Under a gimbal's turning spindle, twelve thin leads lie coiled in a shallow dish. Something must keep them from touching the spindle. Heights are from the dish cover's inner rim, positions from the spindle's axis.
- Cover: dish 21 mm across and 1.4 deep; flat rim outside it; the recess round it is 32.5 across and can be deepened to suit.
- Four M2 screws clamp the cover, at 8.0 mm along and 10.2 mm across, each way.
- Spindle tail, 6.55 mm bore, with nut and magnet out to 15 mm across: starts 0.8 above the rim.
- A fixed fork 5.5 mm across rises through the middle into the spindle.
- Leads must climb past at both ends of the "along" direction, in a row about 5 mm wide, from some 7 mm out.
- Two soldered splices, 5 x 2.2 x 1.2, need a place to be fixed.
- Lead insulation must not be cut. 500 a year.

There is 0.8 mm between the dish's rim and the spinning tail, so the guard is a flat disc of 0.4 mm sheet and leaves 0.4 mm of running room. The cover clamps it on the same four screws, which need no extra thread.

The middle hole is 6 mm: it clears the fork by 0.25 mm all round, yet is smaller than the spindle's bore, so the spindle's end face is wholly roofed.

Two slots, 10.4 mm wide, start 7.7 mm from the axis and run out through the rim. Leads climb there with room to spare on each side. The magnet reaches 7.5 mm out, so the sheet roofs it with 0.2 mm to spare. Slots from 7.2 mm would leave 0.3 mm of its turning rim bare just where the leads rise, and it could rub their insulation. From 7.7 mm the leads still have some 2.5 mm to climb in before the dish's wall. Between the slots the sheet stays whole, and the splices are bonded to its underside.

Laser cutting 5052 needs no tool. The blanks are tumbled to take off the sharp edge that would cut insulation, then anodised.

The model, in build123d:

```python
"""Lead guard. Clamped on the dish cover's rim, it roofs the dish, to keep the leads off the spindle's tail, nut and magnet."""

import math
from build123d import *

M2_CLEAR = 2.2
BOLT_R, BOLT_ANGLE = 13, 52
GUARD_R, GUARD_T, GUARD_HOLE, GUARD_WINDOW = 16.1, 0.4, 3, (7.7, 10.4, 1)  # where its windows start, just beyond the magnet, their width and corners
CUT = Mode.SUBTRACT


def polar(r, angle):
    return r * math.cos(math.radians(angle)), r * math.sin(math.radians(angle))


def corners(a, b):
    return [(a, b), (-a, b), (-a, -b), (a, -b)]


BOLTS = corners(*polar(BOLT_R, BOLT_ANGLE))

start, width, corner = GUARD_WINDOW
with BuildPart() as guard:
    with BuildSketch():
        Circle(GUARD_R)
        Circle(GUARD_HOLE, mode=CUT)
        with PolarLocations(start + GUARD_R / 2, 2):
            RectangleRounded(GUARD_R, width, corner, mode=CUT)
        with Locations(*BOLTS):
            Circle(M2_CLEAR / 2, mode=CUT)
    extrude(amount=GUARD_T)

result = guard.part
```
